Each of the two toothed rubber tracks of an indoor camera car needs a wheel to drive it, which makes 100,000 wheels a year. Measured outward from the track's middle plane, the gearmotor's D-shaft (3 mm, 2.5 mm over the flat) ends at +5.2 mm and the screw heads on its mount, which is 19 mm across within the track, at -2.1 mm; the open gearbox takes any push on the shaft, since nothing can back it. A peg on the car's side plate, 2.2 mm across, ends on the shaft's line at +7.7 mm and keeps the wheel from coming off. The track is 26 mm wide, runs at an inner radius of 14.7 mm in the middle, curving to 12.7 mm at its edges, with a pitch of 6.7 mm, and has two rows of teeth 2.4 mm high, 2.7 mm wide and 6.3 mm long with 15° flanks and 3.4 mm between the rows; it pulls on the wheel with about 10 N, and the motor can give 65 mN m.

The shaft fit decides most here. A plain press fit tight enough to hold would load the gearbox, so I make the bore a sliding D of 3.1 mm. Two small ribs, which overlap the shaft by 0.04 mm, crush as the wheel goes on and press the flat home. The flat carries the torque.

Acetal suits the teeth, as it slides on rubber and wears little. Fourteen grooves give the 6.7 mm pitch, with 0.4 mm of play on each flank. A 3 mm rib round the middle runs between the two rows and keeps the track from walking off. The rim is crowned by 2 mm, so the tool parts at its widest point and both rows of grooves draw freely.

A 1.8 mm web joins rim and hub. The hub starts at -1.3 mm, which leaves 0.8 mm to the screw heads, and is closed at its outer end. That end lies at +7 mm, 0.7 mm short of the peg, which stops the wheel if it creeps along the shaft.

The model, in CadQuery:

```python
"""Drive wheel."""

from math import cos, radians, tan
import cadquery as cq

DRAFT = 0.6
LEAD_IN = 0.3
TRACK_X = 37.8
TRACK_W = 26
WHEEL_R, WHEEL_CROWN, WHEEL_IN, WEB_T, GUIDE_W = 14.7, 2, 10.6, 1.8, 3  # the wheel's middle rib runs between the rows of teeth
WHEEL_TEETH = 14
TOOTH_H = 2.4
TOOTH_W = 2.7
TOOTH_FLANK = 15
TOOTH_PLAY = 0.4
HUB_R = 3.5
HUB_END = 7
MOTOR_X = 33
MOTOR_SHAFT = 3
MOTOR_FLAT = 2.5
BORE_PLAY, RIB_R, RIB_CRUSH, RIB_ANGLE = 0.05, 0.25, 0.04, 50  # the drive wheel's bore: its play a side, and its two crush ribs
MOUNT_END = 1.4


def groove_profile(spread):
    """The section of a groove along +x, with each side moved out by the spread."""
    floor, top = WHEEL_R - TOOTH_H - 0.2 - spread, WHEEL_R + 0.5 + spread

    def half(radius):
        return TOOTH_W / 2 + TOOTH_PLAY + (radius - WHEEL_R) * tan(radians(TOOTH_FLANK)) + spread / cos(radians(TOOTH_FLANK))

    return [(floor, -half(floor)), (top, -half(top)), (top, half(top)), (floor, half(floor))]


def wheel(hub_start):
    """A crowned rim on a middle web, grooved from each end for a row of the track's teeth; z runs outward from the middle of the track."""
    edge = TRACK_W / 2
    body = (
        cq.Workplane("XZ")
        .polyline([
            (WHEEL_R - WHEEL_CROWN, -edge), (WHEEL_IN + 0.3, -edge), (WHEEL_IN + 0.15, 0), (HUB_R, 0), (HUB_R - 0.07, hub_start), (0, hub_start), (0, HUB_END),
            (HUB_R - 0.07, HUB_END), (HUB_R, WEB_T), (WHEEL_IN + 0.15, WEB_T), (WHEEL_IN + 0.3, edge), (WHEEL_R - WHEEL_CROWN, edge),
        ])
        .threePointArc((WHEEL_R, 0), (WHEEL_R - WHEEL_CROWN, -edge))
        .close()
        .revolve(360, (0, 0), (0, 1))
    )
    # the web's roots at the hub and at the rim
    body = body.edges(cq.selectors.BoxSelector((-1, -1, -0.1), (1, 1, WEB_T + 0.1))).fillet(0.6)

    length = edge - GUIDE_W / 2
    groove = (
        cq.Workplane("XY", origin=(0, 0, GUIDE_W / 2))
        .polyline(groove_profile(0)).close()
        .workplane(offset=length)
        .polyline(groove_profile(length * tan(radians(DRAFT)))).close()
        .loft(ruled=True)
    )
    pair = groove.mirror("XY", union=True).val()
    grooves = (
        cq.Workplane("XY")
        .polarArray(0, 180 / WHEEL_TEETH, 360, WHEEL_TEETH)
        .eachpoint(lambda place: pair.moved(place))
    )
    return body.cut(grooves)


DRIVE_HUB = MOTOR_X + MOUNT_END + 2.1 - TRACK_X  # clears the motor's screws with the shaft's end play


def shaft_bore(start, end):
    """For the gearmotor's D-shaft. Two crush ribs press the flat home, so that the wheel goes on lightly: the gearbox takes the push."""
    length = end - start
    return (
        cq.Workplane("XY", origin=(0, 0, start))
        .circle(MOTOR_SHAFT / 2 + BORE_PLAY)
        .extrude(length)
        .moveTo(0, MOTOR_FLAT - MOTOR_SHAFT / 2 + 1)
        .rect(4, 2)
        .extrude(length, combine="cut")
        .polarArray(MOTOR_SHAFT / 2 - RIB_CRUSH + RIB_R, -90 - RIB_ANGLE, 2 * RIB_ANGLE, 2)
        .circle(RIB_R)
        .extrude(length, combine="cut")
    )


def make_drive_wheel():
    lead_in = cq.Solid.makeCone(MOTOR_SHAFT / 2 + LEAD_IN, 0.9, 0.9, pnt=cq.Vector(0, 0, DRIVE_HUB))
    return (
        wheel(DRIVE_HUB)
        .cut(shaft_bore(DRIVE_HUB, MOTOR_X + 10 - TRACK_X))
        .cut(cq.Workplane(obj=lead_in))
    )


result = make_drive_wheel()
```
